The nose camera of a small drone sits in a barrel that its owner tilts by hand from level to 90° down; this is the barrel's rear half. From the tilt axis, in mm with y rearward and z up: the front half meets it at y 0 with a 23 mm round outline 18.3 wide, and has hexagon sockets, 1.42 across flats and 3.4 deep, at (x −6.8, z 7) and (6.8, −7). At each side a fixed cradle has a 6.4 bore from x 9.4 to 11.5 for an O-ring 4 × 1.5, a 4.2 bearing beyond it to 12.5, and a curved slot 3.4 wide at radius 7.4, from above the axis to ahead of it, that ends the travel. The camera's 8.5 square body ends 3.4 ahead of the axis and is pressed in from behind; its flat lead, 6.6 wide, must leave low at the rear. Friction is about 10 mN m, and 100,000 are made yearly.

Axles that stick out sideways would normally need slides in the mould. Here the seam runs through the tilt axis, and each barrel half carries half of every pin, so this half draws straight off along y. It is ABS with 1.1 mm walls.

The half axles make up a 4 mm round that ends at x 12.4, through the O-ring and into the bearing. Half pins 3 mm across, 7.4 mm above the axis, run in the curved slots. They stop the barrel at level; the front half's stop it at straight down.

Two 1.5 mm pegs crush into the front half's hexagons and close the barrel without screws. One inner rib ends 0.2 mm behind the camera's body, so the camera can't work loose; a second lies over the top of it and keeps it level.

The lead leaves by a notch 7.6 mm wide at the bottom. It is open to the seam, so the barrel closes over the lead and nothing has to be threaded. The top has a square shoulder.

CAD program (CadQuery, mm):

```python
"""Barrel back."""

import math
import cadquery as cq

WALL = 0.9
DRAFT = 0.7
SLIP = 0.2  # play of a moulded seat, across
PEG = 1.5
PEG_LENGTH = 2.8
BARREL_R = 11.5
BARREL_HALF = 9.15
BARREL_WALL = 1.1
BARREL_EDGE = 1.9
BARREL_HEEL = 32
LENS_FRONT = 12.4
LENS_LENGTH = 6
SENSOR = 8.5
SENSOR_DEPTH = 3
AXLE_D = 4
AXLE_END = 12.4
STOP_R = 7.4
STOP_D = 3
BARREL_PEGS = [(-6.8, 7), (6.8, -7)]
FLEX_NOTCH = 7.6
FLEX_SILL = -7.2
CRADLE_IN = 9.4
LINING = 1
CRADLE_OUT = CRADLE_IN + LINING


def polar(r, angle):
    return r * math.cos(math.radians(angle)), r * math.sin(math.radians(angle))


def slope(angle):
    return math.tan(math.radians(angle))


def rib(width, z, root, tip, draft=0.5):
    """A level block that points forward, has its width and BARREL_WALL at its tip, and grows toward its root."""
    more = (tip - root) * slope(draft)
    return (
        cq.Workplane("XZ", origin=(0, -root, z))
        .rect(width + 2 * more, BARREL_WALL + 2 * more)
        .extrude(tip - root, taper=draft)
    )


def barrel_half(depth=0.0):
    """The back of the barrel; it has a square shoulder on top."""
    r, half = BARREL_R - depth, BARREL_HALF - depth
    heel = polar(r, BARREL_HEEL)
    shoulder = (heel[0] - slope(BARREL_HEEL) * (r - 0.15 - heel[1]), r - 0.15)
    lean = 2 * r * slope(DRAFT)
    sides = (
        cq.Workplane("XY", origin=(0, 0, -r - 1))
        .polyline([(half, 0), (half - lean, 2 * r), (lean - half, 2 * r), (-half, 0)])
        .close()
        .extrude(2 * (r + 1))
    )
    return (
        cq.Workplane("YZ", origin=(-half - 1, 0, 0))
        .moveTo(0, -r)
        .threePointArc((r, 0), heel)
        .lineTo(*shoulder)
        .lineTo(0, r)
        .close()
        .extrude(2 * (half + 1))
        .edges(cq.selectors.NearestToPointSelector((0, *shoulder)))
        .fillet(3 - depth)
        .intersect(sides)
        .faces(">X or <X")
        .edges("not(<Y)")
        .fillet(BARREL_EDGE - depth)
    )


def half_pins():
    """Half of each axle and stop pin; the seam runs through them."""
    start = BARREL_HALF - 0.5
    axle = (
        cq.Workplane("YZ", origin=(start, 0, 0))
        .circle(AXLE_D / 2)
        .extrude(AXLE_END - start)
        .faces(">X")
        .chamfer(0.3)
    )
    stop = (
        cq.Workplane("YZ", origin=(start, 0, STOP_R))
        .circle(STOP_D / 2)
        .extrude(CRADLE_OUT - 0.1 - start)
    )
    behind_seam = cq.Workplane("XY").box(40, 20, 40).translate((0, 10, 0))
    pins = axle.union(stop).intersect(behind_seam)
    return pins.union(pins.mirror("YZ"))


def make_barrel_back():
    inside = barrel_half(WALL / 2)
    back = barrel_half().cut(barrel_half(BARREL_WALL)).union(half_pins())

    posts = (
        cq.Workplane("XZ", origin=(0, BARREL_R, 0))
        .pushPoints(BARREL_PEGS)
        .circle(PEG / 2 + BARREL_WALL + BARREL_R * slope(DRAFT))
        .extrude(BARREL_R, taper=DRAFT)
        .intersect(inside)
    )
    pegs = (
        cq.Workplane("XZ")
        .pushPoints(BARREL_PEGS)
        .circle(PEG / 2)
        .extrude(PEG_LENGTH)
        .faces("<Y")
        .chamfer(0.3)
    )
    back = back.union(posts).union(pegs)

    # one rib backs the camera and one keeps it level; its flat lead leaves below them, by a notch that is open to the seam
    front = cq.Workplane("XY").box(2 * BARREL_R, BARREL_R, 2 * BARREL_R).translate((0, -BARREL_R / 2, 0))
    upper = rib(5, (SENSOR + SLIP + BARREL_WALL) / 2 + 0.05, -BARREL_R, LENS_FRONT - LENS_LENGTH - 1.5)
    lower = rib(3, 0.5, -BARREL_R + WALL / 2, LENS_FRONT - LENS_LENGTH - SENSOR_DEPTH - SLIP)
    back = back.union(upper.intersect(inside.union(front))).union(lower)

    bottom = -BARREL_R - 1
    more = (BARREL_R + 1) * slope(DRAFT)
    notch = (
        cq.Workplane("ZX", origin=(0, -1, (bottom + FLEX_SILL) / 2))
        .rect(FLEX_SILL - bottom + 2 * more, FLEX_NOTCH + 2 * more)
        .extrude(BARREL_R + 1, taper=DRAFT)
    )
    return back.cut(notch)


result = make_barrel_back()
```
